The 18 keys with which a technician picks a computer on a rack console. They sit between a steel top sheet and a circuit board.

- Datum: x and y from the first key of the front row; z from the board's top.
- Sheet: z 4 to 5, with a 0.3 film glued on top that clears the keys by 0.5. Sixteen slots, 11.8 x 4.8, in two rows at y 0 and 17, every 16 from x 0 to 112. Two round holes, 7.8, at x 161 and 183, y 9.
- A tactile switch under each key, its button at z = 1.75. The switches return the keys.
- Standoffs, 4.2 mm, at x 32, 80 and 125.5, y 8.5, and at x 172, y 19.
- A digit display, 15 x 11, at x 141, y 11, passes through, with 0.4 all round in the sheet.
- Free area: x -13 to 197, y -20 to 40, but for two cable plugs on the board, at x -3, y 36 and at x 56, y -16.
- Another keypad slides over, 1.7 above the sheet.
- Dust; 0 to 40 °C. 2,000 a year.

Eighteen loose caps would need guiding and sorting. One silicone mat, 201 x 35, holds them all in place, and it keeps dust that enters the slots off the switches.

The mat fills the 4 mm between board and sheet. It stands on a rim 1.5 wide, with a 1 mm skin on top that flexes when a key is pressed. Under each key a 2.5 mm plunger reaches down to z = 1.75 and meets the switch without preloading it.

The keys are 11 x 4 and 7 round, which leaves 0.4 all round in the sheet. They stand 0.9 proud of the sheet and 0.6 proud of its film: enough to feel, and still 0.8 below the keypad that slides over.

Four 4.8 holes let the standoffs through and locate the mat. A 16 x 12 window clears the digits. Without a rim there, dust that falls through the gap round the digits would get under the mat to the switches, so the window has a rim of its own, 1.5 wide and down to the board like the outer one. Silicone is moulded in one shot, and being soft it comes out of a simple two-part mould.

CAD program (FreeCAD, mm):

```python
"""Selector keypad. The brief's datum lies at x -97, y 225 here; z is the same."""

import FreeCAD as App
import Part
from FreeCAD import Vector

T = 1
KEY_PROUD = 0.9  # above the sheet; leaves 0.8 to the keypad that slides over
STANDOFF_D = 4.2
POST = 5
STRIP_Y = (215, 251)
PORT_KEYS, PORT_KEY = [(-97 + 16 * i, y) for y in (242, 225) for i in range(8)], (11, 4)
STATION_KEYS, STATION_D, DIGITS_AT, DIGITS = [(64, 234), (86, 234)], 7, (44, 236), (15, 11)
SELECTOR_SCREWS = [(-113, 233.5), (-65, 233.5), (-17, 233.5), (28.5, 233.5), (75, 244), (155, 244)]


def block(x, y, z):
    """A block between limits."""
    size = [b - a for a, b in (x, y, z)]
    return Part.makeBox(*size, Vector(x[0], y[0], z[0]))


def round_corners(shape, radius):
    """Fillet the upright edges of a block."""
    edges = [e for e in shape.Edges if e.BoundBox.ZLength > 0.1]
    return shape.makeFillet(radius, edges)


def about(centre, size):
    return centre - size / 2, centre + size / 2


def slot(x, y, z, length, width, height):
    """An upright slot-shaped key, its length over the round ends."""
    r = width / 2
    a = length / 2 - r
    p1, p2 = Vector(x - a, y - r, z), Vector(x + a, y - r, z)
    p3, p4 = Vector(x + a, y + r, z), Vector(x - a, y + r, z)
    outline = Part.Wire([
        Part.LineSegment(p1, p2).toShape(),
        Part.Arc(p2, Vector(x + a + r, y, z), p3).toShape(),
        Part.LineSegment(p3, p4).toShape(),
        Part.Arc(p4, Vector(x - a - r, y, z), p1).toShape(),
    ])
    return Part.Face(outline).extrude(Vector(0, 0, height))


def keypad(x, y, keys, posts):
    """A silicone mat under the sheet, on a rim that stands on the board."""
    mat = round_corners(block(x, y, (0, POST - T)), 2)
    recess = round_corners(block((x[0] + 1.5, x[1] - 1.5), (y[0] + 1.5, y[1] - 1.5), (0, POST - T - 1)), 1)
    pegs = [Part.makeCylinder(1.25, 2, Vector(px, py, 1.75)) for px, py in keys]
    holes = [Part.makeCylinder((STANDOFF_D + 0.6) / 2, 6, Vector(px, py, 0)) for px, py in posts]
    return mat.cut(recess).fuse(pegs).cut(holes)


pad = keypad(
    (PORT_KEYS[0][0] - 9, STATION_KEYS[1][0] + 9),
    (STRIP_Y[0] + 1, STRIP_Y[1]),
    PORT_KEYS + STATION_KEYS,
    SELECTOR_SCREWS[1:5],
)
# The digits' window, in a rim 1.5 wide that keeps dust off the switches
pad = pad.fuse(block(about(DIGITS_AT[0], DIGITS[0] + 4), about(DIGITS_AT[1], DIGITS[1] + 4), (0, POST - T)))
pad = pad.cut(block(about(DIGITS_AT[0], DIGITS[0] + 1), about(DIGITS_AT[1], DIGITS[1] + 1), (0, POST)))

port_keys = [slot(x, y, POST - T, *PORT_KEY, T + KEY_PROUD) for x, y in PORT_KEYS]
station_keys = [Part.makeCylinder(STATION_D / 2, T + KEY_PROUD, Vector(x, y, POST - T)) for x, y in STATION_KEYS]

result = pad.fuse(port_keys + station_keys).removeSplitter()
Part.show(result)
```
